The control cabinet on a coil tong is 332 mm wide, 630 mm high and 307 mm deep, and this part forms its back and right side; a second part brings the front and left side, and 4 mm plates close top and bottom. From the middle of the back, four rubber mounts with M10 threads stand behind it at 112 mm to each side and 262 mm up and down, a panel with the switchgear sits on 10 mm spacer sleeves at the same points, and a 14 mm grommet for a lamp cable enters the right side 215 mm up and 280 mm forward. About 35 kg hangs on the mounts and shakes with the crane, in an indoor hall with scale dust; a cage leaves 356 mm of width. Twenty a year.

Back and side are one sheet with a single fold, so the part is an L that any press brake can bend and a welder can reach into before the front goes on. Wrapping all four walls from one sheet would close the box round the tool.

The sheet is 2 mm DC01, folded at 3 mm inside radius. It can be that thin because the panel's load does not hang on it: each M10 screw passes through panel, sleeve and sheet into a mount and clamps them together. The back needs only four 11 mm holes.

The side is 305 mm deep and meets the back of the front sheet, which makes a plain corner to weld. The laser cuts all holes in the flat, including the 14 mm one for the grommet. Cut edges are broken 0.3 mm before welding and painting.

The model, in CadQuery:

```python
"""Cabinet shell.

The middle of the back's outer face is the origin; y is up and z forward.
CABINET_Y, CABINET_Z and BLUE_BEACON are places on the whole tong, where y runs backward and z up.
"""

import cadquery as cq

CLEAR = {6: 6.6, 8: 9, 10: 11, 12: 13.5, 16: 17.5, 20: 22, 24: 25}  # clearance holes
EDGE_BREAK = 0.3
BEACON_CABLE_D = 14
BLUE_BEACON = (-455, 2638)
CABINET = (332, 630, 305)
CABINET_Y = -175
CABINET_Z = 2423
CABINET_T = 2
CABINET_R = 3
MOUNTS = [(x, y) for x in (-112, 112) for y in (-262, 262)]


def break_sheet_edges(part, t):
    """Of a folded or rolled sheet: along its cut faces, which are one thickness wide."""
    cut = part.faces("<X or >Z or |Y")
    return cut.edges().filter(lambda edge: abs(edge.Length() - t) > 0.01).chamfer(EDGE_BREAK)


BEACON_GROMMET = (BLUE_BEACON[1] - CABINET_Z, CABINET_Y - BLUE_BEACON[0])


def cabinet_half():
    """A face of the cabinet on z = 0, with one side folded up at +x."""
    (w, h, depth), t = CABINET, CABINET_T
    r = CABINET_R
    return (
        cq.Workplane("XZ")
        .moveTo(-w / 2, 0)
        .lineTo(w / 2 - r - t, 0)
        .tangentArcPoint((w / 2, r + t), relative=False)
        .lineTo(w / 2, depth)
        .lineTo(w / 2 - t, depth)
        .lineTo(w / 2 - t, t + r)
        .tangentArcPoint((w / 2 - t - r, t), relative=False)
        .lineTo(-w / 2, t)
        .close()
        .extrude(h / 2, both=True)
    )


part = break_sheet_edges(cabinet_half(), CABINET_T)
part = (
    part.copyWorkplane(cq.Workplane("XY"))
    .pushPoints(MOUNTS)
    .circle(CLEAR[10] / 2)
    .cutBlind(CABINET_T)
)
part = (
    part.copyWorkplane(cq.Workplane("YZ", origin=(CABINET[0] / 2, 0, 0)))
    .pushPoints([BEACON_GROMMET])
    .circle(BEACON_CABLE_D / 2)
    .cutBlind(-2 * CABINET_T)
)

result = part
```
